Two lithium cells in the robot's base keep the encoders' turn counts. A fitter has to reach them from outside, without opening anything else, and the board that holds them should come out with whatever he removes.

The opening in the base's side is 72 × 80 mm, in a machined pad of 96 × 104 with four M4 threads, 7 deep, on 82 × 90. A 1.5 mm rubber gasket lies on the pad and is squeezed by 0.25. The board is 66 × 74 mm, with holes on 56 × 64. It stands on four bought hexagon spacers, 8 mm high, each with an M3 stud 4 mm long. Together they weigh well under 1 kg. Protection is IP40, beside a forging press. Make 400 a year.

A flat cover that carries the board on its inner side does both jobs: four screws out, and the cells are in the fitter's hand. The board passes the opening with 3 mm to spare on each side.

The cover is 94 × 102 mm with 5 mm corners, 1 mm inside the pad's edge. It overlaps the opening by 11 mm on every side, which gives the gasket its width. Four 4.5 mm holes on 82 × 90 take M4 screws.

It is 4 mm thick. The spacers' M3 studs then fill their threads and end flush outside, so the through holes are closed, and no nuts are needed. The plate also stays flat between screws 90 mm apart while it squeezes the gasket.

There is no load to speak of, so it is S235 sheet, laser cut, tapped and powder coated.

CAD program (OpenSCAD, mm):

```openscad
// Battery hatch.

$fn = 96;

M3 = 3;
M4_CLEARANCE = 4.5;

SIDE_PLATE = [94, 102];
SIDE_PLATE_R = 5;
SIDE_SCREWS = [82, 90];
HATCH_T = 4;
BOARD_SCREWS = [56, 64];

module corners(size) {
    for (i = [-1, 1], j = [-1, 1])
        translate([i * size[0] / 2, j * size[1] / 2])
            children();
}

module oblong(size, r) {
    offset(r = r)
        square([size[0] - 2 * r, size[1] - 2 * r], center = true);
}

module battery_hatch() {
    linear_extrude(height = HATCH_T)
        difference() {
            oblong(SIDE_PLATE, SIDE_PLATE_R);
            corners(SIDE_SCREWS) circle(d = M4_CLEARANCE);
            corners(BOARD_SCREWS) circle(d = M3);
        }
}

battery_hatch();
```
